Units of this worn arm support are kept in a shared pool, so each needs a place for a three-figure number that a storeman can read from behind. Figures will be 15 mm high. Design the patch that carries them.

It is sewn to the cloth cover of the back pad, on the pad's centre line, with its middle 78 mm above the pad's lower edge. The cover is flat for the first 100 mm above that edge; higher up it rolls gently forward with a 30 mm radius. At the patch's height the pad is about 120 mm wide, and 7 mm of each side lie under edge tape.

Harness straps, lockers and coat hooks brush past it, and it gets wet with the pad. It carries no load.

A number of three 15 mm figures is about 30 mm wide, so its diagonal is some 34 mm. A disc of 46 mm holds it with about 6 mm to spare all round for the stitching.

I make it round because straps and hooks brush past: a disc has no corner that can be caught and lifted.

The material is fabric 1.5 mm thick, cut on the laser so that the edge is sealed against fraying. It flexes with the cover.

With its middle at 78 mm, the disc reaches from 55 to 101 mm above the pad's edge. The last millimetre lies on the start of the roll, which cloth follows without a pucker. To each side more than 25 mm of cover stays free before the edge tape.

The model, in build123d:

```python
"""Pad badge, drawn in its place on the worn unit: z is up, the wearer faces +y, and the pad's lower edge lies at z = 390."""

import math
from build123d import *

SHELL_T = 1.5
PAD = [(-82, 390), (-86, 500), (-62, 534), (-38, 548)]  # side view of its outer face, y and z
BADGE_D, BADGE_Z = 46, 468


def facing(point, way):
    """The place of a part whose +z points that way."""
    return Plane(origin=point, z_dir=way).location


def spot(place, *point):
    return (place * Pos(*point)).position


def way(place, *direction):
    return spot(place, *direction) - place.position


class Drape:
    """A layer of cloth or sheet that runs through points: flat from one to the next, and rolled at each with its radius.

    across lies in each flat, to the left of the run; the layer stands from lift to lift + t above those flats.
    """

    def __init__(self, points, across, radii, t, lift=None):
        self.points, self.t = [Vector(p) for p in points], t
        lift = -t / 2 if lift is None else lift
        runs = [(b - a).normalized() for a, b in zip(self.points, self.points[1:])]
        across = across if isinstance(across, list) else [across] * len(runs)
        radii = radii if isinstance(radii, list) else [radii] * (len(runs) - 1)
        self.normals = [run.cross(Vector(a)).normalized() for run, a in zip(runs, across)]
        self.places = [Plane(self.points[0] + self.normals[0] * lift, runs[0], self.normals[0]).location]
        self.rolls = []  # start in the pattern, direction, angle, inside radius, length
        for k, radius in enumerate(radii):
            normal, following = self.normals[k : k + 2]
            onward = normal.cross(following).cross(normal).normalized()
            onward *= math.copysign(1, onward.dot(runs[k]))
            angle = math.atan2(-following.dot(onward), following.dot(normal))
            inside = radius - lift - t if angle > 0 else radius + lift
            start = self.laid(k, self.points[k + 1] - onward * radius * math.tan(abs(angle) / 2))
            onward = way(self.places[k].inverse(), *onward)
            self.rolls.append((start, onward, math.degrees(angle), inside, abs(angle) * (inside + t / 2)))
            self.places.append(self.places[k] * self.rolled(k, 1))

    def laid(self, k, point):
        """Where a point over flat k lies in the pattern."""
        point = spot(self.places[k].inverse(), *point)
        return Vector(point.X, point.Y)

    def upright(self, k, point):
        """The same as a place in the pattern, whose y is the piece's z."""
        up = self.laid(k, Vector(point) + Vector(0, 0, 1)) - self.laid(k, point)
        return Pos(self.laid(k, point)) * Rot(0, 0, math.degrees(math.atan2(-up.X, up.Y)))

    def rolled(self, k, share):
        """The move that takes the pattern to that share of roll k."""
        start, onward, angle, inside, length = self.rolls[k]
        frame = Plane(start + Vector(0, 0, inside + self.t if angle > 0 else -inside), onward, (0, 0, 1)).location
        return frame * Rot(0, -angle * share, 0) * Pos(-length * share, 0, 0) * frame.inverse()

    def edge(self, offsets):
        """The pattern's line that lies so far to the left of each point."""
        offsets = offsets if isinstance(offsets, list) else [offsets] * len(self.points)
        line = []
        for k in range(len(self.places)):
            a, b = self.laid(k, self.points[k]), self.laid(k, self.points[k + 1])
            left = Vector(0, 0, 1).cross(b - a).normalized()
            a, b = a + left * offsets[k], b + left * offsets[k + 1]
            for j, end, share in ((k - 1, a, 1), (k, b, 0)):
                if 0 <= j < len(self.rolls):
                    start, onward, _, _, length = self.rolls[j]
                    end = a + (b - a) * (((start - a).dot(onward) + share * length) / (b - a).dot(onward))
                line.append(end)
        return line

    def band(self, left, right=None, corners=(0, 0)):
        """The pattern between two such lines, with the corner radii of its first and last end."""
        right = right if right is not None else [-v for v in left] if isinstance(left, list) else -left
        a, b = self.edge(right), self.edge(left)
        face = Face(Wire.make_polygon(a + b[::-1]))
        for radius, ends in zip(corners, ((a[0], b[0]), (a[-1], b[-1]))):
            if radius:
                face = face.fillet_2d(radius, [v for v in face.vertices() if min((Vector(v) - e).length for e in ends) < 1e-6])
        return face

    def fold(self, pattern):
        """The solid that a pattern gives when it is rolled up."""
        rest, solids = pattern.faces(), []
        for k, place in enumerate(self.places):
            flats, rest = (rest, []) if k == len(self.rolls) else self.parted(rest, k, 0)
            solids += [Solid.extrude(face, (0, 0, self.t)).moved(place) for face in flats]
            if rest:
                strips, rest = self.parted(rest, k, 1)
                solids += [self.roll(face, k).moved(place) for face in strips]
        return solids[0].fuse(*solids[1:], tol=1e-4) if len(solids) > 1 else solids[0]

    def parted(self, faces, k, share):
        start, onward, _, _, length = self.rolls[k]
        knife = Plane(start + onward * length * share, z_dir=onward)
        parts = []
        for face in faces:
            halves = face.split(knife, Keep.ALL)
            parts += [f for half in (halves if isinstance(halves, list) else [halves]) for f in half.faces()]
        behind = [(f.center(CenterOf.MASS) - knife.origin).dot(onward) < 0 for f in parts]
        return [f for f, b in zip(parts, behind) if b], [f for f, b in zip(parts, behind) if not b]

    def roll(self, face, k):
        """A strip that crosses its roll squarely is revolved, and any other is lofted."""
        start, onward, angle, inside, length = self.rolls[k]
        left, up = Vector(0, 0, 1).cross(onward), Vector(0, 0, self.t)
        rim = [e @ (j / n) - start for e in face.outer_wire().order_edges() for n in [1 if e.geom_type == GeomType.LINE else 40] for j in range(n)]
        rim = [(p.dot(onward) / length, p.dot(left)) for p in rim]
        steps, sections = 3 + int(abs(angle) / 15), []
        for share in (j / steps for j in range(steps + 1)):
            cuts = [v for u, v in rim if abs(u - share) < 1e-5]
            cuts += [v + (w - v) * (share - u) / (x - u) for (u, v), (x, w) in zip(rim, rim[1:] + rim[:1]) if min(u, x) + 1e-5 <= share <= max(u, x) - 1e-5]
            a, b = (start + onward * length * share + left * v for v in (min(cuts), max(cuts)))
            sections.append(Wire.make_polygon([a, b, b + up, a + up]).moved(self.rolled(k, share)))
            if all(min(abs(v - min(cuts)), abs(v - max(cuts))) < 1e-5 for _, v in rim):
                axis = Axis(start + Vector(0, 0, inside + self.t if angle > 0 else -inside), left * math.copysign(1, -angle))
                return Solid.revolve(Face(sections[0]), abs(angle), axis)
        return Solid.make_loft(sections)


def sewn(drape, pattern):
    """A piece cut flat to its pattern and laid along its drape."""
    folded = drape.fold(pattern)
    with BuildPart() as piece:
        add(folded)
    return piece.part


ACROSS_BACK = Vector(-1, 0, 0)


def pad_point(k, x, share, out=0):
    """On flat k of the pad's outer face, so far along it and so far out."""
    a, b = (Vector(x, y, z) for y, z in PAD[k : k + 2])
    return a + (b - a) * share + (b - a).cross(ACROSS_BACK).normalized() * out


def pad_share(z):
    return (z - PAD[0][1]) / (PAD[1][1] - PAD[0][1])


def cut_pad_badge():
    drape = Drape([pad_point(0, 0, pad_share(BADGE_Z)), pad_point(0, 0, 1)], ACROSS_BACK, [], SHELL_T, 0)
    with BuildSketch() as pattern:
        Circle(BADGE_D / 2)
    return drape, pattern.sketch


def across(x, y, z, toward=1):
    return facing((x, y, z), (0, toward, 0))


result = sewn(*cut_pad_badge())
```
